A 608 ball bearing (22 mm outside, 7 mm wide) carries the foot of a rotor that spins at 49,200 rpm and presses down with up to 87 N plus its weight; it must float in rubber rings of 22 × 2 and 19 × 1.5 mm, so that vibration is damped. The holder for it enters the pump's base from below, into a 32 mm bore, against a face that is the datum. The bearing lies from 2 to 9 mm above that face, a 12 mm shaft passes upward, three M3 screws sit on a 40 mm circle and, midway between them, three 2.5 mm oil rods on 37 mm. A plate closes it underneath, the well round it is 50 mm wide, and 1,500 are made a year.

Rubber can only damp if metal doesn't touch first. The bore is therefore 22.3 mm, which gives the outer ring 0.15 mm of play all round before it meets a hard stop.

A groove in the middle of the bearing's width leaves 1.55 mm for the 2 mm cord, a squeeze of 22%. Above the bearing a lip stands 1.2 mm off, so the 1.5 mm ring there is squeezed by 20%. The lip's 15 mm hole clears the shaft by 1.5 mm.

All these diameters share one axis, so the piece is turned, from aluminium 6061-T6, which also leads the bearing's heat into the base. The pilot is 31.97 mm for a close fit in the 32 mm bore.

A flange of 48 × 3 mm stops against the base's face and fits the well. It has three clearance holes of 3.4 mm for the screws and three of 2.7 mm through which the oil rods pass.

CAD program (CadQuery, mm):

```python
"""Bearing holder."""

import cadquery as cq

CLEARANCE = {2.5: 2.9, 3: 3.4, 4: 4.5, 6: 6.6}
HOLDER_D = 32
HOLDER_Z = 24
BEARING_Z = 26
BEARING_D = 22
BEARING_W = 7
FLANGE_D, FLANGE_T, HOLDER_H, HOLDER_BORE, HOLDER_LIP_D, HOLDER_CIRCLE, DAMPER_GAP = 48, 3, 12.5, 22.3, 15, 40, 1.2
ROD_HOLE = 2.7
ROD_CIRCLE = 37
SHAFT_Z = BEARING_Z + BEARING_W
CHAMFER = 0.5

pilot, bore, middle = HOLDER_D / 2 - 0.015, HOLDER_BORE / 2, BEARING_Z + BEARING_W / 2 - HOLDER_Z
lip, groove = SHAFT_Z + DAMPER_GAP - HOLDER_Z, BEARING_D / 2 + 1.55

# Half the section, as (r, z)
profile = [
    (bore, -FLANGE_T + CHAMFER),
    (bore + CHAMFER, -FLANGE_T),
    (FLANGE_D / 2, -FLANGE_T),
    (FLANGE_D / 2, -CHAMFER),
    (FLANGE_D / 2 - CHAMFER, 0),
    (pilot, 0),
    (pilot, HOLDER_H - CHAMFER),
    (pilot - CHAMFER, HOLDER_H),
    (HOLDER_LIP_D / 2, HOLDER_H),
    (HOLDER_LIP_D / 2, lip),
    (bore, lip),
    (bore, middle + 1.325),
    (groove, middle + 1.325),
    (groove, middle - 1.325),
    (bore, middle - 1.325),
]

holder = (
    cq.Workplane("XZ")
    .polyline(profile)
    .close()
    .revolve(360, (0, 0), (0, 1))
    .copyWorkplane(cq.Workplane("XY"))
    .polarArray(HOLDER_CIRCLE / 2, 0, 360, 3)
    .hole(CLEARANCE[3], FLANGE_T)
    .polarArray(ROD_CIRCLE / 2, 60, 360, 3)
    .hole(ROD_HOLE, FLANGE_T)
)

result = holder
```
